On a small three-pole contactor, the three upper terminals have to be tied together to form a transformer's star point. We build 1,200 a year.

Datum: the middle clamp's mouth; y up out of the mouth, z forward from the middle of the clamped bar. The mouths are 13 mm apart. Each takes a bar 2 mm thick and 6.5 wide, 13 mm deep, and its screw is reached from the front, below the mouth. A wiring duct lies 43 mm above the mouths, and a cover's inner face 39.5 mm in front.

Each pole carries up to 66 A, but only while the motor starts: two starts of 15 s, then a long rest. Treat the part as live and leave it bare only where it is clamped.

Wire jumpers would mean two ferrules in one clamp. A single comb of copper puts one solid pin in each, and it can't be wired wrongly.

The pins are 6.5 wide, the most the clamps take, and 2 thick. At 66 A that is 66 / 13 = 5.1 A/mm², which warms the copper only about 4 K over both starts. They go the full 13 mm into the clamps.

The blank is cut by laser and folded once. The pins rise 10 mm out of the mouths and turn forward, and a strip 9 mm deep joins them at the front, 26 mm out. Everything else stays above the mouths, so the clamp screws remain free, and the duct and the cover are well clear.

The comb is 32.5 mm wide in all. It is tinned for the clamps and then epoxy-coated, with only the tips left bare.

CAD program (OpenSCAD, mm):

```openscad
// Star bar.

$fn = 96;
eps = 0.01;

// 25 A contactor
pole = 13;
strip = 6.5;

CLAMP_DEPTH = 13;
BAR_W = 9;
BAR_T = 2;
BRIDGE_RISE = [10, 19, 28];
BRIDGE_REACH = 26;
STAR_PIN = strip;

pins = 3;
pitch = pole;
pin_w = STAR_PIN;
rise = BRIDGE_RISE[0];

function span(size, middle = 0) = [middle - size / 2, middle + size / 2];

function arc(c, r, from, to, steps = $fn / 4) =
    [for (i = [0 : steps])
        let (a = from + (to - from) * i / steps)
        c + r * [cos(a), sin(a)]];

// A pad or pocket between two values on each axis.
module block(x, y, z) {
    translate([x[0], y[0], z[0]])
        cube([x[1] - x[0], y[1] - y[0], z[1] - z[0]]);
}

// The section of a sheet t thick, from -depth along to rise and then up to reach,
// with a square bend of inside radius t.
module folded(depth, rise, reach, t) {
    bend = [rise - 1.5 * t, 1.5 * t];
    polygon(concat(
        [[-depth, -t / 2]],
        arc(bend, 2 * t, -90, 0),
        [[rise + t / 2, reach], [rise - t / 2, reach]],
        arc(bend, t, 0, -90),
        [[-depth, t / 2]]
    ));
}

module bar() {
    difference() {
        rotate([90, 0, 90])
            linear_extrude((pins - 1) * pitch + pin_w, center = true)
                folded(CLAMP_DEPTH, rise, BRIDGE_REACH, BAR_T);
        for (k = [0 : pins - 2])
            block(span(pitch - pin_w, (k + 1 - pins / 2) * pitch),
                  [-CLAMP_DEPTH - eps, rise + BAR_T],
                  [-BAR_T, BRIDGE_REACH - BAR_W]);
    }
}

bar();
```
